- Job: holds the rear edge of a sheet-steel cover to an upright bracket. The user lifts the cover straight up after slackening a screw, which stays in place.
- Datum: the corner between the underside of the cover's top and the bracket's front face.
- Cover: 1.5 mm steel, joined permanently to this part; its top ends flush with the bracket's front face and reaches forward from there.
- Screw: M3 pan head, 5.6 mm across, pointing into the bracket 13.5 mm below the datum. The part is clamped between head and bracket.
- Room: on one side another screw head begins 8.2 mm from this screw's centreline, from 16.7 to 22.3 mm below the datum.
- Load: half of a cover of about 0.5 kg, and handling.
- Indoors, painted with the cover.
- 600 a year.

The cover has to come off upwards past a screw that stays in, so the clamped leg needs a slot open at the bottom. An angle does this with one bend: the top leg is spot-welded under the cover and the other hangs down in front of the bracket. I cut it by laser from 1.52 mm DC01, which welds to the steel cover and takes the same paint.

Both legs are 20 mm long. The slot is 3.4 mm wide and its rounded end is centred on the screw, 13.5 mm down, and clears it by 0.2 mm. The head overlaps the slot by 1.1 mm on each side.

The width is 14 mm. That leaves 1.2 mm to the neighbouring screw head and 5.3 mm of metal on each side of the slot. The inside bend radius is 2 mm, which leaves about 16 mm of flat on the top leg for the weld.

CAD program (build123d, mm):

```python
"""Cover tab. About the middle of its outer corner. Its open slot drops over a slackened screw, so the cover lifts off"""

from build123d import *

SHEET, BEND = 1.52, 2  # covers and brackets
LOOP_Z = 296
THREADS = {2: (0.4, 2.4), 2.5: (0.45, 2.9), 3: (0.5, 3.4), 4: (0.7, 4.5), 5: (0.8, 5.5), 6: (1, 6.6), 8: (1.25, 9)}
CUT = Mode.SUBTRACT
TAB_W = 14
TAB_LEG = 20
TAB_SCREW_Z = 281


def folded(*points, t=SHEET, r=BEND):
    """The section of a sheet with square bends. The points lie on one face, the metal to the left of their way."""
    points = [Vector(p) for p in points]
    left = [Vector(a.Y - b.Y, b.X - a.X).normalized() for a, b in zip(points, points[1:])]
    across = [left[0], *(a + b for a, b in zip(left, left[1:])), left[-1]]
    other = [p + n * t for p, n in zip(points, across)]
    with BuildSketch() as section:
        Polygon(*[(p.X, p.Y) for p in points + other[::-1]], align=None)
        for k in range(1, len(points) - 1):
            outside, inside = (points[k], other[k]) if left[k - 1].cross(left[k]).Z > 0 else (other[k], points[k])
            fillet(section.vertices().sort_by_distance(outside)[0], r + t)
            fillet(section.vertices().sort_by_distance(inside)[0], r)
    return section.sketch


def along_x(section, start, end):
    """A section drawn in y and z."""
    extrude(Plane.YZ.offset(start) * section, amount=end - start, dir=(1, 0, 0))


with BuildPart() as tab:
    along_x(folded((0, -TAB_LEG), (0, 0), (-TAB_LEG, 0)), -TAB_W / 2, TAB_W / 2)
    with BuildSketch(Plane.XZ):
        SlotCenterPoint((0, -TAB_LEG), (0, TAB_SCREW_Z - LOOP_Z + SHEET), THREADS[3][1])
    extrude(amount=SHEET, mode=CUT)

result = tab.part
```
